A robot's swinging link needs a hard stop at both ends of its travel. The part sits in a slot in the link's underside, centred 81.5 mm from the swing axis. The slot is 36.6 mm across the link, 29 mm along it and 7.5 mm deep, with 3.5 mm corner radii and an M8 thread in the middle of its floor. Measured from the underside, the fixed urethane pads reach from 1 to 7.5 mm below, and the casting under them begins at 7.5 mm. At the stop angle the pad's face lies 18 mm from the link's centre line. The drive can push with 137 N m. Yearly need: 500.

The drive's torque becomes 137 / 0.0815 = 1.7 kN on one side face. A block of C45, sawn from bright flat bar, takes this without any other shaping. It is 36 mm across, 22 mm along the link and 14 mm high.

At 22 mm it lies between the slot's round corners and bears on flat wall: 1,700 / (22 x 7.5) = 10 MPa on the aluminium. The slot wall takes the side load, and the screw only keeps the block from tipping. The block stands 6.5 mm out of the link. It overlaps the pad by 5.5 mm and clears the casting by 1 mm. The M8 head is sunk in a 14 mm seat, 8 mm deep, so that nothing hangs lower than the block. That leaves 6 mm of steel under the head.

CAD program (FreeCAD, mm):

```python
"""J1 stop. x runs along the link; z = 0 is the block's lower face, 6.5 mm below the link's underside."""

import FreeCAD as App
import Part
from FreeCAD import Vector

CLEAR = {3: 3.4, 4: 4.5, 5: 5.5, 6: 6.6, 8: 9}
DOG_SIZE = (22, 36, 14)


def stop_holes(length):
    """Seat and clearance hole of a stop's M8 screw, whose head is sunk in the underside."""
    return Part.makeCylinder(14 / 2, 8), Part.makeCylinder(CLEAR[8] / 2, length)


dog = Part.makeBox(*DOG_SIZE, Vector(-DOG_SIZE[0] / 2, -DOG_SIZE[1] / 2, 0))
for hole in stop_holes(DOG_SIZE[2]):
    dog = dog.cut(hole)

result = dog
Part.show(result)
```
